- Closes the open end of a hydraulic cylinder, guides and seals its rod, and stops the piston. Depths count inwards from the barrel's mouth.
- Barrel: 48.3 mm outside; M42 x 1.5 thread from 7 to 22 mm deep; 39 mm seat from 28 to 67 mm. An M4 locking screw points inwards at 4.5 mm.
- A 6 mm oil hole enters at 63 mm and must stay open. Its weld may distort the seat beyond 49.8 mm.
- Rod: 22 f7, chromed, moving 150 mm. A 40 mm eye is fixed to its outer end, so this part and its wrench can't come from there.
- Piston: 37.6 mm across with a 22 mm bore; must stop at 67 mm, with 23.6 kN (35.3 kN in a surge).
- Oil at 207 bar inside, surges of 310; mud and grit outside.
- Dealers must be able to remove it with hand tools.
- 2,000 a year.

Bore, guide grooves, pilot and thread must run true to each other, so I cut them in one chucking from continuously cast ductile iron bar.

The 22.4 mm bore stays 0.2 mm off the rod, which runs on two guide rings 42 mm apart. Further out come grooves for a U-cup and a wiper. An O-ring and back-up ring share a groove in the 38.9 mm pilot, which ends 49 mm deep, just short of the weld.

From there a 30 mm nose reaches to 67 mm and stops the piston, with 4.5 mm round it for oil. Its thinnest section, at the inner guide groove, has 208 mm²: 113 MPa at 23.6 kN and 170 MPa in a surge.

A 6 mm flange seats on the mouth, and a plain neck takes the locking screw. Six 5.2 mm holes in the face suit a C-shaped pin wrench, which passes over the rod from the side.

The model, in CadQuery:

```python
"""Gland. z = 0 is its outer face, 6 mm outside the barrel's mouth; the oil lies toward -z.

The gland's depths count from that face, and places (_AT) from the cylinder's closed end.
"""

from math import radians, tan
import cadquery as cq

TUBE_D = 48.3
STROKE = 150
SEAM_AT = 52
MOUTH_AT = 320
EDGE = 0.5  # broken edges
PLAY = 0.1
RELIEF_UNDER = 2.3
LEAD_L, LEAD_ANGLE = 2, 15  # lead-ins that a seal passes
SPIGOT_L = 10
POCKET_DEPTH = 8
GLAND_THREAD, THREAD_L = 42, 15  # M42 x 1.5
GLAND_BORE = 39
FLANGE_T, FLANGE_CHAMFER = 6, 1
NECK_L = 7  # between flange and thread
NOSE_D, NOSE_L = 30, 18  # stops the piston, and keeps the pilot clear of the port's weld
ROD_BORE, GUIDE_DEPTHS = 22.4, (20, 62)  # the rod runs on two guide rings, clear of the iron
WIPER_D, WIPER_W, WIPER_LIP_D, WIPER_LAND = 30, 5, 27.5, 2  # ISO 6195 A housing
CUP_D, CUP_W, CUP_DEPTH = 28, 5, 12  # housing of a 22 x 28 U-cup
STATIC_D, STATIC_W, STATIC_DEPTH = 34.2, 5.4, 39  # groove for O-ring and back-up ring
SPANNER_HOLES, SPANNER_D, SPANNER_PCD, SPANNER_DEPTH = 6, 5.2, 39, 5  # for a C-shaped wrench with five 5 mm pins
PISTON_L = 26
WEAR_T = 1.6
WEAR_W = 6.6
RECESS_L = 8  # how far the rod's full diameter enters the piston
ROD_D = 22
STUD_L = 41
FACE_AT = MOUTH_AT + FLANGE_T
CAP_L = SEAM_AT + SPIGOT_L
CLOSED_AT = CAP_L - POCKET_DEPTH + STUD_L + RECESS_L - PISTON_L
GLAND_L = FACE_AT - (CLOSED_AT + PISTON_L + STROKE)
GUIDE_D = ROD_D + 2 * WEAR_T
LEAD_DROP = 2 * LEAD_L * tan(radians(LEAD_ANGLE))
NECK_D = GLAND_THREAD - RELIEF_UNDER


def turned(*points):
    """Revolves a half section of (diameter, z) points about the z axis."""
    section = cq.Workplane("XZ").polyline([(d / 2, z) for d, z in points]).close()
    return section.revolve(360, (0, 0, 0), (0, 1, 0))


def disc(d, z, length):
    return cq.Workplane("XY", origin=(0, 0, z)).circle(d / 2).extrude(length)


def rims(part, *circles):
    """The round edges of a part that have these (diameter, z)."""
    return part.edges("%CIRCLE").filter(
        lambda e: any(abs(2 * e.radius() - d) < 0.01 and abs(e.Center().z - z) < 0.01 for d, z in circles)
    )


pilot, thread_end = GLAND_BORE - PLAY, -FLANGE_T - NECK_L - THREAD_L
pilot_end = NOSE_L - GLAND_L

gland = turned(
    (0, 0),
    (TUBE_D, 0),
    (TUBE_D, -FLANGE_T),
    (NECK_D, -FLANGE_T),
    (NECK_D, -FLANGE_T - NECK_L),
    (GLAND_THREAD, -FLANGE_T - NECK_L),
    (GLAND_THREAD, thread_end),
    (pilot, thread_end),
    (pilot, -STATIC_DEPTH),
    (STATIC_D, -STATIC_DEPTH),
    (STATIC_D, -STATIC_DEPTH - STATIC_W),
    (pilot, -STATIC_DEPTH - STATIC_W),
    (pilot, pilot_end + LEAD_L),
    (pilot - LEAD_DROP, pilot_end),
    (NOSE_D, pilot_end),
    (NOSE_D, -GLAND_L),
    (0, -GLAND_L),
)
gland = gland.cut(disc(ROD_BORE, -GLAND_L, GLAND_L))
for depth in GUIDE_DEPTHS:
    gland = gland.cut(disc(GUIDE_D, -depth - WEAR_W, WEAR_W))
gland = (
    gland.cut(disc(CUP_D, -CUP_DEPTH - CUP_W, CUP_W))
    .cut(disc(WIPER_D, -WIPER_LAND - WIPER_W, WIPER_W))
    .cut(disc(WIPER_LIP_D, -WIPER_LAND, WIPER_LAND))
)
gland = rims(gland, (TUBE_D, 0), (GLAND_THREAD, thread_end)).chamfer(FLANGE_CHAMFER)
gland = rims(
    gland, (TUBE_D, -FLANGE_T), (NOSE_D, -GLAND_L), (ROD_BORE, -GLAND_L), (WIPER_LIP_D, 0)
).chamfer(EDGE)
spanner_holes = (
    cq.Workplane("XY")
    .polarArray(SPANNER_PCD / 2, 0, 360, SPANNER_HOLES)
    .circle(SPANNER_D / 2)
    .extrude(-SPANNER_DEPTH)
)

result = gland.cut(spanner_holes)
```
